A picker pushes a full cart, close to 300 kg, by a grip at one end. Design that grip.

It joins two steel collars that lock onto the corner posts. They are 33.5 mm in outside diameter and 40 mm tall, with upright axes 435 mm apart; take the line between the axes, at the collars' mid-height, as datum. The end truss of a shelf passes above, its underside 35 mm over the datum and its outer face 12 mm outboard. Keep at least 80 mm free for hands between grip and collars, and stay within 160 mm of the datum line.

Design for a 200 N push, anywhere along the grip. It is used indoors and wiped weekly. One a cart, 5,000 a year.

A U of round tube gives a grip across the full width and needs only two welds. The tube is 22 × 1.2 mm in S235, a size the hand closes round. A 200 N push at mid-grip bends it by at most 200 × 0.435 / 4 = 22 Nm, and with a modulus of 387 mm³ that is 56 MPa.

The grip's centreline is 125 mm out from the collar axes. That leaves 97 mm between tube and collar for the hands, and the outside is at 136 mm. The tube's top is 11 mm above the datum, well below the truss.

Two bends of 50 mm radius, more than twice the diameter, can be made on an ordinary tube bender. The straight legs end in notches cut to the collars' 33.5 mm round, so the weld has an even gap. The handle is chromed after welding, and near each notch a 3 mm hole in the underside drains the plating bath, which would otherwise stay trapped once the ends are welded shut.

The model, in FreeCAD:

```python
"""Handle. A U of tube, coped to its two collars."""

import math

import FreeCAD as App
import Part
from FreeCAD import Vector

SPAN_X = 435
COLLAR_D = 33.5
HANDLE_D, HANDLE_WALL, HANDLE_REACH, HANDLE_R = 22, 1.2, 125, 50
HANDLE_START = -10  # the sawn end, from a collar's axis
VENT_D, VENT_AT = 3, 25  # drains the plating bath

x = SPAN_X / 2
start = Vector(-x, HANDLE_START, 0)
end = Vector(x, HANDLE_START, 0)
bend_y = -HANDLE_REACH + HANDLE_R
mid = HANDLE_R * math.sqrt(0.5)  # from a bend's centre to its midpoint, in x and y

left_top = Vector(-x, bend_y, 0)
left_mid = Vector(-x + HANDLE_R - mid, bend_y - mid, 0)
left_bottom = Vector(-x + HANDLE_R, -HANDLE_REACH, 0)
right_bottom = Vector(x - HANDLE_R, -HANDLE_REACH, 0)
right_mid = Vector(x - HANDLE_R + mid, bend_y - mid, 0)
right_top = Vector(x, bend_y, 0)

path = Part.Wire([
    Part.LineSegment(start, left_top).toShape(),
    Part.Arc(left_top, left_mid, left_bottom).toShape(),
    Part.LineSegment(left_bottom, right_bottom).toShape(),
    Part.Arc(right_bottom, right_mid, right_top).toShape(),
    Part.LineSegment(right_top, end).toShape(),
])


def sweep(radius):
    profile = Part.Wire(Part.makeCircle(radius, start, Vector(0, -1, 0)))
    return path.makePipeShell([profile], True, False)


collars = [
    Part.makeCylinder(COLLAR_D / 2, 2 * HANDLE_D, Vector(cx, 0, -HANDLE_D))
    for cx in (-x, x)
]

vents = [
    Part.makeCylinder(VENT_D / 2, HANDLE_D, Vector(cx, HANDLE_START - VENT_AT, -HANDLE_D))
    for cx in (-x, x)
]

handle = sweep(HANDLE_D / 2).cut(sweep(HANDLE_D / 2 - HANDLE_WALL))
for tool in collars + vents:
    handle = handle.cut(tool)

result = handle
Part.show(result)
```
